Each end-wall contact in a four-cell AA holder needs a fastener that clamps a wire eye or a tag to the wall and, at most places, also serves as the contact for the cell's plus nub. The wall is 1.5 mm thick with a 2.6 mm hole and, outside, a recess 6.4 mm wide and 0.6 deep; nothing may stand out of that recess. The clamped eye or tag is 0.6 mm thick, with a 2.6 mm hole, and the wire eye is 3.8 mm across outside. The nub is 5.1 mm wide and is pressed on with about 7 N. Current reaches 2.6 A. A holder takes five, so 50,000 a year.

A hollow rivet does both jobs in one piece. I head it from brass wire, pierce it, plate it with nickel and roll it over in the holder. Brass is soft enough to roll without cracking the plastic wall and conducts well: the 2.5 mm barrel with its 1.7 mm bore has 2.6 mm² of metal, so 2.6 A is only 1 A/mm².

The grip is the thinned wall plus the clamped part, 0.9 + 0.6 = 1.5 mm. Outside, a 4.2 mm flange spreads the clamping load on the plastic. It is 0.35 mm thick and so lies 0.25 mm below the wall's face.

Inside, the rolled end is 3.7 mm across. It covers the wire of the eye almost to its outer edge and stands 0.35 mm above it, so the nub lands on the eyelet and not on the wire. The edges at both ends are rounded by 0.2 mm.

The part in build123d (millimetres):

```python
"""Eyelet."""

from build123d import *

UP = (Align.CENTER, Align.CENTER, Align.MIN)
DOWN = (Align.CENTER, Align.CENTER, Align.MAX)
END_T = 1.5
EYELET_D = 2.5
EYELET_BORE = 1.7
EYELET_FLANGE = 4.2
EYELET_ROLL = 3.7
EYELET_T = 0.35
WELL_DEPTH = 0.6
WIRE_D = 0.6
EYELET_GRIP = END_T - WELL_DEPTH + WIRE_D

# as set; the flange bears on z = 0 and the rolled end is the cell's contact
with BuildPart() as eyelet:
    Cylinder(EYELET_FLANGE / 2, EYELET_T, align=DOWN)
    Cylinder(EYELET_D / 2, EYELET_GRIP, align=UP)
    with Locations((0, 0, EYELET_GRIP)):
        Cylinder(EYELET_ROLL / 2, EYELET_T, align=UP)
    Hole(EYELET_BORE / 2)
    ends = eyelet.edges().filter_by(GeomType.CIRCLE).group_by(Axis.Z)
    fillet(ends[0] + ends[-1], 0.2)

result = eyelet.part
```
